This is the inner half of a toy robot's hollow left leg, which swings 12 degrees each way from the hip. Sizes are outward from the robot's centre plane, and down or back from the hip axis.

- Hip: a fixed 4 mm shaft. The pelvis ends in a thrust face 14.9 mm out.
- A second fixed 4 mm shaft, 11 mm behind the first, passes through the leg and should stop the swing.
- A hip lever lies 22 to 26 mm out. Its tail, 10 mm wide and 7 to 14.5 mm down, drives the leg. One screw holds it, 10.5 mm down and 1.5 mm ahead of the axis.
- Ankle: an 8.4 mm trunnion, 124 mm down, on a foot whose side is 21 mm out.
- The outer half meets this one in a plane 33.8 mm out at the hip and 41.5 mm at the ankle. Its screws come 19, 54, 80 and 104 mm down, the third 5 mm ahead of the hip axis and the others in line with it.
- A trim disc with a 20.1 mm socket sits on the inner side, 54 mm down.
- A knee cap on the front has two 3 mm pegs, held between the halves 38 mm out, 51 and 66 mm down.
- Two motor wires enter at the top.
- Worst load: 50 N fore or aft at the ankle.
- 100,000 a year.

Fifty newtons at the ankle make 50 × 124 = 6,200 N mm at the hip. The lever's tail, centred 10.75 mm down, passes that on with about 580 N. Two buttressed cheeks form a pocket for it. On roughly 7.5 × 4 mm of contact the pressure is about 19 MPa, which ABS bears; a screw alone would not hold it.

The push also bends the cheeks. It comes about 7.5 mm above the wall they stand on, and with a single 5 mm buttress on each, 580 × 7.5 = 4,350 N mm on a section of some 74 mm⁴ would make about 120 MPa at the pocket's face and 270 MPa at the buttress's edge, where ABS yields near 40 MPa. So each cheek has two webs 1.5 mm thick, carried some 12 mm on to the leg's front or back wall. With 10 mm of that wall as their flange the section is about 1,800 mm⁴, and the stress at the pocket's face, 8.4 mm from its middle, is 4,350 × 8.4 / 1,800, or about 20 MPa.

Cheeks and webs stand 1.5 mm higher than the lever, so that the push spreads both ways through the cheek, over some 7 mm of each web: 580 / (2 × 1.5 × 7) makes about 28 MPa. Level with the lever it would be about 35 MPa, too near the yield.

The shell is injection moulded with a 2.2 mm wall, and drawn straight sideways from its mould. Bosses for the four screws grow from the wall, so no heads show on this side.

The second shaft runs in a curved slot, backed by a thicker rim, whose ends stop the leg at 12 degrees. No separate stop is needed.

The ankle boss has a bore 0.3 mm wider than the trunnion. A window at the top passes lever and wires. A 20 mm round seat stands out of the knee for the disc. Vents and a hollow in the thigh are shallow and moulded in.

The model, in CadQuery:

```python
"""Left leg inner. Origin on the floor, midway between the feet: x outward, y back, z up. The hip axis is at z = 160."""

from math import acos, copysign, cos, degrees, hypot, pi, radians, sin, tan
import cadquery as cq

LEG_WALL = 2.2
KEY = 0.4  # how far bosses and ribs reach into a wall
DRAFT = 2  # outer faces of the shells
PLAY = 0.25
PEG_HOLE = 3.1
PILOT_D = 1.9
BOSS_D = 4.8
TAPER, PIN_DEPTH = 0.7, 16  # draft of bosses and their holes, and the deepest screw hole
FAR = 45  # deeper than any half shell
FRONT = cq.Plane.named("XZ")
SIDE = cq.Plane.named("YZ")


def pair(outline):
    """An outline and its mirror image."""
    return [outline, [(-p[0], *p[1:]) for p in outline]]


def rect(u0, u1, v0, v1):
    return [(u0, v0), (u1, v0), (u1, v1), (u0, v1)]


def polar(r, angle, about=(0, 0)):
    return about[0] + r * cos(radians(angle)), about[1] + r * sin(radians(angle))


HIP_Z, ANKLE_Z, FOOT_X = 160, 36, 41.5
STRIDE = 12  # degrees each way
LINK_Y = 11  # the second shaft, behind the hip's
SHAFT_D = 4
HIP_BALL = (24, 182)
HIP_LEVER_T = 4
LEVER_TAIL = (5, 145.5, 153)
LEVER_SCREW = (-1.5, 149.5)
LEG_LEAN = 0.062
LEG_INNER = [  # z, front, back, crest
    (25, -28, 28, 14), (36, -28, 28, 14), (44, -27, 27, 14.8), (55, -21.5, 23, 18.5), (66, -19, 25, 16.5), (78, -19, 27, 13.5),
    (86, -18.5, 25, 15.5), (95, -18, 21, 19), (106, -18, 19, 19), (116, -19, 18.5, 18.8), (130, -22, 20, 12.5), (143, -23, 21, 10.3),
    (152, -22.5, 21, 15.2), (161, -20.5, 20, 15.2), (167, -17, 17.5, 17), (171, -12.6, 12.6, 19), (173.2, -9, 9, 20.4)]
LEG_FULL = (3, 2.8)  # how square the section is at the crest and at the seam
SHIN_HEM = [(-40, 45.5), (-26.5, 43.5), (-19, 39), (-8, 28.5, 6), (8, 28.5, 6), (19, 39), (26.5, 43.5), (40, 45.5), (40, 10), (-40, 10)]
SHIN_TAB, SHIN_TAB_FACE = [(-30, 44), (-26, 54.5), (-17, 58), (-17, 44)], [(-3, 43.2), (7.6, 43.6), (5, 54.4), (-3, 55)]
CALF_VENTS = [[(-6, z), (8, z + 2), (8, z + 4.2), (-6, z + 2.2)] for z in (61.5, 66.5, 71.5)]
SHIN_PLATE = [(-40, 48), (-19, 48), (-14.5, 57), (-14, 70), (-15, 88), (-40, 88)]
THIGH_HOLLOW = [(-19.4, 146), (-20, 140), (-18.4, 131), (-13, 122.5), (11, 122.5), (15.5, 132), (16.5, 146)]
ANKLE_DISC_D, TRUNNION_D, BARREL_W = 15, 8.4, 20.5
KNEE_X = 38
KNEE_Z = 106
KNEE_CAP_Z = 101
KNEE_DISC_X = 22.6
KNEE_SEAT_D = 20
KNEE_PEGS = [8, -7]
LEG_SCREWS = [(0, 141), (0, KNEE_Z), (-5, 80), (0, 56)]  # from the outer side


def facet(points):
    return cq.Face.makeFromWires(cq.Wire.makePolygon(points, close=True))


def solid_of(faces):
    return cq.Solid.makeSolid(cq.Shell.makeShell(faces))


def contour(on, outline, height, inset=0.0):
    """The edges of a closed outline through corners (u, v) or (u, v, radius), drawn inward by inset."""
    points = [cq.Vector(p[0], p[1], 0) for p in outline]
    hand = copysign(1, sum(a.cross(b).z for a, b in zip(points, points[1:] + points[:1])))
    lift = lambda p: on.toWorldCoords((p.x, p.y, height))
    corners = []
    for k, p in enumerate(points):
        a, b = (p - points[k - 1]).normalized(), (points[(k + 1) % len(points)] - p).normalized()
        p = p + cq.Vector(-a.y - b.y, a.x + b.x, 0) * (hand * inset / (1 + a.dot(b)))
        if len(outline[k]) > 2:
            r, turn = max(outline[k][2] - inset * copysign(1, hand * a.cross(b).z), 0.2), acos(a.dot(b))
            reach = r * tan(turn / 2)
            corners.append([lift(q) for q in (p - a * reach, p + (b - a).normalized() * (r * (1 / cos(turn / 2) - 1)), p + b * reach)])
        else:
            corners.append([lift(p)])
    edges = []
    for here, ahead in zip(corners, corners[1:] + corners[:1]):
        if len(here) > 1:
            edges.append(cq.Edge.makeThreePointArc(*here))
        edges.append(cq.Edge.makeLine(here[-1], ahead[0]))
    return edges


def faceted(rings):
    """A ruled loft through contours whose straight edges are parallel, so that its facets are true planes."""
    faces = [cq.Face.makeFromWires(cq.Wire.assembleEdges(ring)) for ring in (rings[0], rings[-1])]
    for low, high in zip(rings, rings[1:]):
        for a, b in zip(low, high):
            if a.geomType() == "LINE":
                faces.append(facet([a.startPoint(), a.endPoint(), b.endPoint(), b.startPoint()]))
            else:
                faces.append(cq.Face.makeRuledSurface(a, b))
    return solid_of(faces)


def tiers(on, outline, levels):
    """An outline raised through levels (height, inset): draft, steps and chamfers."""
    return faceted([contour(on, outline, height, inset) for height, inset in levels])


def prism(on, outline, start, end, draft=1.0):
    """An extrusion that narrows toward its end."""
    return tiers(on, outline, [(start, 0), (end, abs(end - start) * tan(radians(draft)))])


def post(on, at, d, start, end, draft=0.0):
    """A round boss or hole of diameter d at its start; a negative draft widens it."""
    base = cq.Plane(on.toWorldCoords((*at, start)), on.xDir + on.yDir * 0.3, on.zDir * copysign(1, end - start))
    length = abs(end - start)
    if draft:
        solid = cq.Solid.makeCone(d / 2, d / 2 - length * tan(radians(draft)), length)
    else:
        solid = cq.Solid.makeCylinder(d / 2, length)
    return solid.moved(base.location)


def arc_bar(on, radius, middle, sweep, width, start, end, at=(0, 0)):
    """A round-ended key or slot about a pivot, sweep degrees each way from its middle; it widens toward its end."""
    first, last, rims = middle - sweep, middle + sweep, []
    for height, half in ((start, width / 2), (end, width / 2 + abs(end - start) * tan(radians(TAPER)))):
        spot = lambda angle, way: on.toWorldCoords((*polar(half, angle + way, polar(radius, angle, at)), height))
        rims.append([
            cq.Edge.makeThreePointArc(spot(first, 0), spot(middle, 0), spot(last, 0)),
            cq.Edge.makeThreePointArc(spot(last, 0), spot(last, 90), spot(last, 180)),
            cq.Edge.makeThreePointArc(spot(last, 180), spot(middle, 180), spot(first, 180)),
            cq.Edge.makeThreePointArc(spot(first, 180), spot(first, -90), spot(first, 0)),
        ])
    return faceted(rims)


def row_at(rows, v):
    """The sizes at v, on curves through the rows that never overshoot them."""
    rates = [[(q - p) / (b[0] - a[0]) for p, q in zip(a[1:], b[1:])] for a, b in zip(rows, rows[1:])]
    slopes = [rates[0], *([2 * p * q / (p + q) if p * q > 0 else 0 for p, q in zip(a, b)] for a, b in zip(rates, rates[1:])), rates[-1]]
    if not rows[0][0] < v < rows[-1][0]:
        k = 0 if v <= rows[0][0] else -1
        return [p + s * (v - rows[k][0]) for p, s in zip(rows[k][1:], slopes[k])]
    k = max(i for i, row in enumerate(rows) if row[0] <= v)
    step = rows[k + 1][0] - rows[k][0]
    t = (v - rows[k][0]) / step
    return [(1 + 2 * t) * (1 - t) ** 2 * a + t * (1 - t) ** 2 * step * p + t * t * (3 - 2 * t) * b + t * t * (t - 1) * step * q
            for a, b, p, q in zip(rows[k][1:], rows[k + 1][1:], slopes[k], slopes[k + 1])]


def seam_at(v):
    return FOOT_X + LEG_LEAN * ANKLE_Z - LEG_LEAN * v


def skin_point(v, angle):
    """A point of the outside: a squared ellipse from seam to seam, leaning in by the draft."""
    u0, u1, top = row_at(LEG_INNER, v)
    crest = (u0 + u1) / 2
    edge = u1 if angle < 90 else u0
    at_crest, at_seam = LEG_FULL
    c, s = abs(cos(radians(angle))) ** at_crest, abs(sin(radians(angle))) ** at_seam
    rise = (top - seam_at(v)) * (s / (c + s)) ** (1 / at_seam)
    lean = 1 - 1.3 * tan(radians(DRAFT)) * abs(rise / (edge - crest))
    return cq.Vector(crest + (edge - crest) * lean * (c / (c + s)) ** (1 / at_crest), v, seam_at(v) + rise)


def smooth(net):
    """The uniform cubic B-spline with these control points, drawn through its knots."""
    last = len(net) - 3
    points = [net[0]]
    for k in range(1, last):
        before, after = max(k - 2, 0), min(k + 2, last)
        a = net[k] + (net[k + 1] - net[k]) * ((k - before) / (k + 1 - before))
        b = net[k + 1] + (net[k + 2] - net[k + 1]) * (1 / (after - k + 1))
        points.append((a + b) * 0.5)
    points.append(net[-1])
    tangents = [(net[1] - net[0]) * 3, (net[-1] - net[-2]) * 3]
    return cq.Edge.makeSpline(points, tangents=tangents, parameters=[float(k) for k in range(last + 1)], scale=False)


def skin(offset=0.0):
    """The solid half body, grown by offset. It reaches a little past the seam, where it is trimmed later."""
    first, last = LEG_INNER[0][0], LEG_INNER[-1][0]
    count, sections = max(round((last - first) / 3.6), 16), []
    for v in [first - offset + (last - first + 2 * offset) * (k / count - 0.06 * sin(2 * pi * k / count)) for k in range(count + 1)]:
        net = []
        for angle in (0, 3, *range(10, 171, 10), 177, 180):
            across = skin_point(v, min(angle + 1, 180)) - skin_point(v, max(angle - 1, 0))
            normal = (skin_point(v + 1.5, angle) - skin_point(v - 1.5, angle)).cross(across).normalized() * -1
            flat = cq.Vector(normal.x, 0, normal.z)
            net.append(skin_point(v, angle) + flat * (offset / max(flat.Length**2, 0.2)))
        past = seam_at(v) + 2 - 0.5 * offset
        for end, ahead in ((0, 1), (-1, -2)):
            way = net[end] - net[ahead]
            net[end] = net[end] + way * ((past - net[end].z) / way.z)
        tilt = tan(radians(DRAFT)) * (2 * (v - first) / (last - first) - 1)
        net = [SIDE.toWorldCoords((p.x, v + tilt * (p.z - seam_at(v)), p.z)) for p in net]
        sections.append(cq.Wire.assembleEdges([smooth(net), cq.Edge.makeLine(net[-1], net[0])]))
    arch, underside, *ends = cq.Solid.makeLoft(sections).Faces()
    return solid_of([arch, cq.Face.makeFromWires(underside.outerWire()), *ends])


def past_seam(shift=0.0):
    """All that lies on the other half's side of the seam."""
    corners = [(seam_at(v) + depth - shift, v) for v, depth in ((-400, 0), (400, 0), (400, 200), (-400, 200))]
    return cq.Workplane("XZ", origin=(0, 200, 0)).polyline(corners).close().extrude(400).val()


def height_at(u, v):
    """How far the outside stands from the seam, over a point of the sketch plane."""
    u0, u1, _ = row_at(LEG_INNER, v)
    low, high = 0, 180
    if not (u0 < u < u1 and LEG_INNER[0][0] < v < LEG_INNER[-1][0]):
        return 0
    for _ in range(14):
        middle = (low + high) / 2
        low, high = (middle, high) if skin_point(v, middle).x > u else (low, middle)
    return abs(skin_point(v, low).z - seam_at(v))


def bevelled(outline, step, start):
    """A prism along the pull with a bevel of about 30 degrees where it crosses the skin: round a panel that is raised by step, or sunk if step is negative."""
    slope = copysign(0.35 * abs(step) + 0.15, step)
    points = [(a[0] + (b[0] - a[0]) * k / n, a[1] + (b[1] - a[1]) * k / n) for a, b in zip(outline, outline[1:] + outline[:1])
              for n in [int(hypot(b[0] - a[0], b[1] - a[1]) / 8) + 1] for k in range(n)]
    foot, top = ([SIDE.toLocalCoords(edge.startPoint()) for edge in contour(SIDE, points, 0, inset)] for inset in (-slope, slope))
    low = [max(height_at(p.x, p.y) + min(step, 0) - 0.45, start + 0.5) for p in foot]
    high = [max(height_at(p.x, p.y) + max(step, 0) + 0.3, h + 0.4) for p, h in zip(top, low)]
    rings = [[SIDE.toWorldCoords((p.x, p.y, seam_at(p.y) - h)) for p, h in zip(ring, heights)]
             for ring, heights in ((foot, [start] * len(foot)), (foot, low), (top, high), (top, [FAR] * len(top)))]
    corners = [rings[0], rings[3]]
    for k in range(len(points)):
        (a0, a1, a2, a3), (b0, b1, b2, b3) = ([ring[i] for ring in rings] for i in (k - 1, k))
        corners += [[a0, b0, b1, a1], [a1, b1, b2], [a1, b2, a2], [a2, b2, b3, a3]]
    return solid_of([facet(face) for face in corners])


def hollows(outlines, depth, start=3.0):
    """Cutters for sunk panels with bevelled sides."""
    floor = skin(-depth)
    return [bevelled(outline, -depth, start).cut(floor) for outline in outlines]


def boss(at, face, d=BOSS_D, hole=PILOT_D):
    """A tube from its face out to the wall."""
    depth = min(PIN_DEPTH * hole / PILOT_D, FAR)
    return post(SIDE, at, d, face, face - FAR, -TAPER).cut(post(SIDE, at, hole, face, face - depth, TAPER))


def leg(offset):
    """The inner leg half with the seat of its knee disc."""
    seat = post(SIDE, (0, KNEE_Z), KNEE_SEAT_D + 2 * offset, KNEE_X - (KNEE_DISC_X - 1.5 + offset), KNEE_X - 10, -0.6)
    return skin(offset).fuse(seat)


def faced(profile, face, seam):
    """A faceted lug across a seam, from its side and front views."""
    block = tiers(SIDE, profile, [(seam + 2.5, 0), (seam - (face[1][0] - 2), 0.3), (seam - (face[1][0] + 0.5), 2)])
    front = cq.Workplane("XZ").polyline([(seam - x, z) for x, z in face]).close().extrude(70)
    return block.intersect(front.val())


def group(shapes):
    return cq.Workplane("XY").newObject(shapes)


hip = (0, HIP_Z)
lever, (tail, low, high) = HIP_BALL[0] - HIP_LEVER_T / 2, LEVER_TAIL

ankle_disc = (
    cq.Workplane("XY", origin=(0, 0, ANKLE_Z + 0.5))
    .polyline([(FOOT_X - 24, 0), (FOOT_X - 24, ANKLE_DISC_D / 2), (FOOT_X - 28, ANKLE_DISC_D / 2 - 0.1),
               (FOOT_X - 28.9, ANKLE_DISC_D / 2 - 1.2), (FOOT_X - 28.9, 0)])
    .close()
    .revolve(360, (0, 0, 0), (1, 0, 0))
)

# Raised armour: what the skin, grown by the step, leaves inside the outline
shin_plate = skin(0.6).intersect(bevelled(SHIN_PLATE, 0.6, -3))
shin_hem = prism(SIDE, SHIN_HEM, FOOT_X + 6, FOOT_X - 34, -0.7)

body = (
    cq.Workplane(obj=leg(0))
    .union(shin_plate)
    .union(faced(SHIN_TAB, SHIN_TAB_FACE, seam_at(50)))
    .union(ankle_disc)
    .cut(group(hollows([*CALF_VENTS, THIGH_HOLLOW], 0.6)))
    .cut(group([leg(-LEG_WALL), past_seam(), shin_hem]))
)

webs = [corner for z in (low + 1, low + 5) for corner in ((tail + 1.5, z), (tail + 20, z), (tail + 20, z + 1.5), (tail + 1.5, z + 1.5))]  # they run into the leg's front or back wall
cheek = [(tail + 0.06, low), (tail + 1.5, low), *webs, (tail + 1.5, high), (tail + 0.06, high)]
inside = [
    boss((0, ANKLE_Z), FOOT_X - (BARREL_W + 0.2), TRUNNION_D + 3, TRUNNION_D + PLAY + 0.05),
    *(boss(at, seam_at(at[1]) - 4) for at in LEG_SCREWS),
    post(SIDE, hip, SHAFT_D + 3.6, lever, 0, -1),
    boss(LEVER_SCREW, lever),
    *(prism(SIDE, outline, lever + HIP_LEVER_T + 1.5, 0, -0.6) for outline in pair(cheek)),  # key the lever's tail, and stand higher to spread its push
    arc_bar(SIDE, LINK_Y, 0, STRIDE, SHAFT_D + 3.4, lever - 1.5, 0, hip),  # backs the stops
]

# Bosses and ribs are trimmed where they have entered the wall
room = leg(KEY - LEG_WALL).fuse(past_seam(-0.2))
body = body.union(group([feature.intersect(room) for feature in inside]))

stop = STRIDE - degrees(PLAY / 2 / LINK_Y)  # the slot's ends meet the second shaft at the end of the stride
holes = [
    post(SIDE, hip, SHAFT_D + PLAY, 10, 25),
    arc_bar(SIDE, LINK_Y, 0, stop, SHAFT_D + PLAY - 0.06, 13.5, 24, hip),
]

# Half holes for the knee cap's pegs, and the window for lever and wires
notches = [
    *(post(FRONT, (KNEE_X, KNEE_CAP_Z + z), PEG_HOLE, 14, 21) for z in KNEE_PEGS),
    prism(SIDE, rect(-7.3, 7.3, 168, 173.7), 36, lever - 0.3, 3),
]

result = body.cut(group([*holes, *notches]))
```
